One housing closes each end of a belt-driven slide: one carries the motor, the other the idler. The same part must do both; 120 a year. Datum: the pulley's axis, level and square to the slide; x toward the slide, y up, z along the axis from the slide's middle.

- Slide's end at x 55, 70 mm wide, with M5 threads at (y, z) -33, ±14 and 22, -28.5.
- Motor face at z 35: NEMA 34, pilot 73 x 1.6 mm, M5 screws on a 69.6 mm square; motor 3.1 kg.
- Pulley 51 mm across flanges. 15 mm belt, strands at y ±24, 60 N each.
- Idler axle 15 mm, moved 5 mm either way along x by two M5 screws at z ±24.
- Idler's cover at z 35, on the motor's four M5 threads; its slot guides the axle's open end.
- Cover on top at y 40: M4 at x 28, z ±17.
- Buffer at x 55: M4 at y 14, z 17.
- Emergency stop's bracket at z -35: M4 at x 47, y 14 and -30.
- Room: 50 mm beyond the axis.

So many faces must agree with one axis that I mill the housing from a solid 6061 block, 99 x 80 x 70 mm. At 120 a year a casting would need a tool and still be machined on most faces.

The motor face, its 73.1 mm recess and the pulley's chamber are cut in one set-up, so motor and chamber share an axis. The chamber is 54 mm wide and 10 mm longer. That leaves 1.5 mm round the pulley's flanges and lets the idler travel.

A 15.2 mm slot through the closed cheek guides the idler's axle. The cheek is 22 mm thick, enough for the M4 threads. Two 5.5 mm holes from the end face take the tension screws.

The belt passes through two 20 mm holes. Three 9 mm counterbores sink the fixing screws' heads 59 mm deep, so that 50 mm screws reach the slide. The lower two pass only 1.5 mm below the chamber.

The model, in build123d:

```python
"""Pulley housing. It takes the motor or the idler. z is the pulley's axis, with the open face on top; x points to the profile and y up."""

from build123d import *

X, Y, Z = Vector(1, 0, 0), Vector(0, 1, 0), Vector(0, 0, 1)
SIDES = (-1, 1)
UNDER_FACE = (Align.CENTER, Align.CENTER, Align.MAX)
PITCH = {3: 0.5, 4: 0.7, 5: 0.8, 6: 1, 8: 1.25, 10: 1.5, 16: 2}
TAP_DRILL = {3: 2.5, 4: 3.3, 5: 4.2, 6: 5, 8: 6.8, 16: 14}
CLEAR = {3: 3.4, 4: 4.5, 5: 5.5, 6: 6.6, 8: 9, 10: 10.5}
LEAD_IN = 0.5
MOTOR_HOLES = 69.6
MODULE_W = 70
PROFILE_L = 500
PORTS = ((-14, 7), (14, 7), (-28.5, 62))
HOUSING_H = 80
HOUSING_IN = 55
HOUSING_OUT = 44
PULLEY_AXIS_Y = PROFILE_L / 2 + HOUSING_IN
CHAMBER_D, CHAMBER_FLOOR, RECESS_D, RECESS_DEEP = 54, 13, 73.1, 2.5
IDLER_SLOT, IDLER_SLIDE = 15.2, 10
TENSION_Z = 24  # two screws draw the idler to 60 N a span: 120 N on the motor's shaft, 35 from its face. It bears 220 N at its middle, 18.5 out, so about 130 N here, by moments about a front bearing some 7 behind the face
BELT_HOLE, BELT_HOLE_Z, BELT_HOLE_DEEP = 20, 23.5, 50
CHEEK_X, CHEEK_Y, CHEEK_HOLES, CHEEK_THREAD = 47, -8, 44, 10  # two M4 holes in each housing's closed cheek
PORT_BORE, PORT_GRIP, MOTOR_THREAD = 9, 40, 9
COVER_SCREW_X = 17
COVER_SCREW_Y = 277
COVER_THREAD = 9
BUFFER_X = 17
BUFFER_Z = 14
BUFFER_THREAD = 10


def at(point, up=Z, along=None):
    """The place at a point whose z is up and whose x is along."""
    along = along if along is not None else Y if abs(up.X) > 0.5 else X
    return Plane(origin=point, x_dir=along, z_dir=up).location


def corners(width, height, middle=(0, 0)):
    return [(middle[0] + s * width / 2, middle[1] + t * height / 2) for s, t in ((-1, -1), (1, -1), (1, 1), (-1, 1))]


def row(pitch, count):
    return [(k - (count - 1) / 2) * pitch for k in range(count)]


def drill(places, d, depth):
    """Holes into the faces at the places."""
    with Locations(*places):
        Cylinder(d / 2, depth, align=UNDER_FACE, mode=Mode.SUBTRACT)


def tap(places, m, depth):
    """Blind threads, drilled three pitches deeper."""
    drill(places, m, depth)
    drill(places, TAP_DRILL[m], depth + 3 * PITCH[m])


def rims(part, d, z):
    """The round edges of that diameter at that height."""
    return [e for e in part.edges().filter_by(GeomType.CIRCLE) if abs(e.radius - d / 2) < 0.01 and abs(e.arc_center.Z - z) < 0.01]


top = MODULE_W / 2
with BuildPart() as housing:
    with Locations(((HOUSING_IN - HOUSING_OUT) / 2, 0)):
        Box(HOUSING_IN + HOUSING_OUT, HOUSING_H, MODULE_W)
    drill([(0, 0, top)], RECESS_D, RECESS_DEEP)
    chamfer(rims(housing, RECESS_D, top), LEAD_IN)
    for wide, depth in ((CHAMBER_D, top + CHAMBER_FLOOR), (IDLER_SLOT, MODULE_W)):
        with BuildSketch(Plane.XY.offset(top)):
            SlotCenterToCenter(IDLER_SLIDE, wide)
        extrude(amount=-depth, mode=Mode.SUBTRACT)
    drill([at((-HOUSING_OUT, 0, s * TENSION_Z), -X) for s in SIDES], CLEAR[5], HOUSING_OUT - IDLER_SLIDE)
    tap([(x, y, top) for x, y in corners(MOTOR_HOLES, MOTOR_HOLES)], 5, MOTOR_THREAD)
    tap([at((CHEEK_X, CHEEK_Y + y, -top), -Z) for y in row(CHEEK_HOLES, 2)], 4, CHEEK_THREAD)
    drill([at((HOUSING_IN, s * BELT_HOLE_Z, 0), X) for s in SIDES], BELT_HOLE, BELT_HOLE_DEEP)
    ports = [at((-HOUSING_OUT, z - HOUSING_H / 2, x), -X) for x, z in PORTS]
    drill(ports, CLEAR[5], HOUSING_IN + HOUSING_OUT)
    drill(ports, PORT_BORE, HOUSING_IN + HOUSING_OUT - PORT_GRIP)
    tap([at((HOUSING_IN, BUFFER_Z, BUFFER_X), X)], 4, BUFFER_THREAD)
    tap([at((PULLEY_AXIS_Y - COVER_SCREW_Y, HOUSING_H / 2, s * COVER_SCREW_X), Y) for s in SIDES], 4, COVER_THREAD)

result = housing.part
```
